Please design the guide that a delivery robot's battery slides along. The battery weighs 16 kg, is 120 mm wide and 320 long, and has 2.5 mm chamfers along its lower edges. It goes in by hand from the robot's left.

Datum: top of the steel chassis floor, middle of the battery bay; x along the robot, y to the left.
- Side plates stand at y = ±165. The left one is open across the bay, down to the floor. The bay is free from x = -63 to 63.
- The battery's end screws set its underside 2 mm above the floor, and its body from y = -152 to 168. At its far end a foot, 96 wide and 3 thick, stands out a further 11 mm, level with the underside.
- A keeper bar, 121 long and 3 thick, lies across the bay, joined to your guide, from y = -163.5 to -153.5, with its underside at 5.5 mm. The battery's foot slides under it, and so it holds the far end down.

The hardest stop is 3 m/s² along x, which presses the battery sideways with 48 N. The guide stays in the chassis for life. 200 a year.

The battery must slide in straight and stay put in a stop, so the guide is a channel: 121 mm inside for a battery of 120, and 328 long between plates 330 apart.

I laser cut it from 2 mm S235 and bend it twice. The steel welds to the chassis floor and is coated with it, and 2 mm puts the battery at its set height. The inside bend radius of 2 mm stays clear of the battery's 2.5 mm chamfers.

The sides stand 25 mm high, well above the keeper, and lead the battery by hand. If all 48 N pressed on one side's top edge, the bend would see 48 x 23 / 219 mm³ = 5 MPa.

An opening of 70 x 230 mm in the floor takes out about 0.25 kg. It leaves a runner of 25.5 mm along each side, and 49 mm of floor at each end.

CAD program (CadQuery, mm):

```python
"""Battery tray. A channel that the battery slides along."""

import cadquery as cq

TUB_Y = 165
BATTERY = (120, 320, 186)
TRAY_T = 2
BATTERY_TRAY_W = BATTERY[0] + 1


t, length = TRAY_T, 2 * (TUB_Y - 1)

inside = (
    cq.Workplane("XY", origin=(0, 0, t))
    .box(BATTERY_TRAY_W, length, 25 - t, centered=(True, True, False))
    .faces("<Z")
    .edges("|Y")
    .fillet(t)
)
window = cq.Workplane("XY").rect(70, 230).extrude(t).edges("|Z").fillet(20)

tray = (
    cq.Workplane("XY")
    .box(BATTERY_TRAY_W + 2 * t, length, 25, centered=(True, True, False))
    .faces("<Z")
    .edges("|Y")
    .fillet(2 * t)
    .cut(inside)
    .cut(window)
)

result = tray
```
